Three rectangular transformer coils stand in a row in hot oil. A plate is needed on the outer face of each end coil, to pass short-circuit force to a steel frame and to part the 10 kV winding from the earthed core. 600 a year.

Datum: middle of the coil's flat face; x across, y outward, z up.

- The face is flat from x = -190 to +190 and 460 mm high. Three upright strips, 20 mm wide and 5 mm thick, lie on it at x = -157, 3 and 163.
- The frame's flange, 100 mm wide, stands at y = 15, with its middle at x = 3. Packing of 3 to 5 mm is driven in before it.
- The core's leg covers x = -172 to +178.
- Three resin-glass bands, 30 mm wide, at z = 0 and ±110, wrap coils and plates together. They bend round the plate's edges at x = ±190.
- Clamping beams lie at z = ±246 and may close in by up to 4 mm.
- Force: 106 kN.

The plate must be stiff and strong, and must insulate in hot oil. Glass-epoxy sheet does this; pressboard would be softer. It is sawn to size, and a router cuts the notches.

At 6 mm thick it lies between the 5 mm strips and a 4 mm packing, which together fill the 15 mm to the flange. With packings 70 mm high in the four gaps beside the bands, the flange takes the force on 4 x 100 x 70 mm, or 3.8 MPa on average. Only the middle strip stands before the flange, and it is 20 mm wide, so there the plate bears up to 106 kN on 4 x 20 x 70 mm, or 19 MPa. Glass-epoxy sheet stands over 200 MPa flatwise.

It is 420 mm wide, so it covers the core's leg with at least 32 mm to spare on each side, or 12 mm at the bands' notches. It is 484 mm high, 4 mm short of each beam, so the beams can close in without pressing on it.

Each edge has three notches, 20 mm deep, whose floors lie at x = ±190, where the bands turn. A notch is 42 mm high with 6 mm corners, which leaves a flat floor exactly as wide as the band.

CAD program (OpenSCAD, mm):

```openscad
// Support plate. Backs an outer coil and parts it from the core's outer leg; the bands lie in its notches.
// Drawn about its own middle, which stands at y = 8 from the coil's flat face.

$fn = 96;

RIBBON_W = 170;
ROW_GAP = 10;
CORE_X = RIBBON_W + ROW_GAP / 2;
COIL_H = 460;
BEARER_H = 16;
TAKE_UP = 4;  // how far each clamping beam may close in
// the coil's layers and gaps
BOBBIN_PLAY = 3;
BOBBIN_T = 4;
LV_BUILD = 20;
DUCT = 4;
TUBE_T = 2;
HV_BUILD = 30;
BAR_T = 4;
// inside of the LV winding
EYE_X = CORE_X + BOBBIN_PLAY + BOBBIN_T + BAR_T;
EYE_R = 7;
TUBE_OUT = LV_BUILD + DUCT;
HV_OUT = TUBE_OUT + TUBE_T + DUCT;
HV_SHIFT = -(BAR_T + TUBE_T) / 2;  // on one side the HV winding passes over a lead bar and its shield, so its middle lies so far off the core's
HV_EYE_X = EYE_X + DUCT - HV_SHIFT;
// outside of the HV winding
COIL_X = HV_EYE_X + DUCT + HV_OUT + HV_BUILD;
COIL_R = EYE_R + HV_OUT + HV_BUILD;
BARRIER_W = 420;
BARRIER_H = COIL_H + 2 * (BEARER_H - TAKE_UP);
SUPPORT_T = 6;
SUPPORT_NOTCH_R = 6;
COIL_BAND_W = 30;
COIL_BAND_ZS = [-110, 0, 110];
SIDES = [-1, 1];

module rounded_rectangle(w, h, r) {
    offset(r = r)
        square([w - 2 * r, h - 2 * r], center = true);
}

module band_notches() {
    for (side = SIDES, z = COIL_BAND_ZS)
        translate([side * BARRIER_W / 2, z])
            rounded_rectangle(BARRIER_W - 2 * (COIL_X - COIL_R), COIL_BAND_W + 2 * SUPPORT_NOTCH_R, SUPPORT_NOTCH_R);
}

rotate([90, 0, 0])
    linear_extrude(height = SUPPORT_T, center = true)
        difference() {
            square([BARRIER_W, BARRIER_H], center = true);
            band_notches();
        }
```
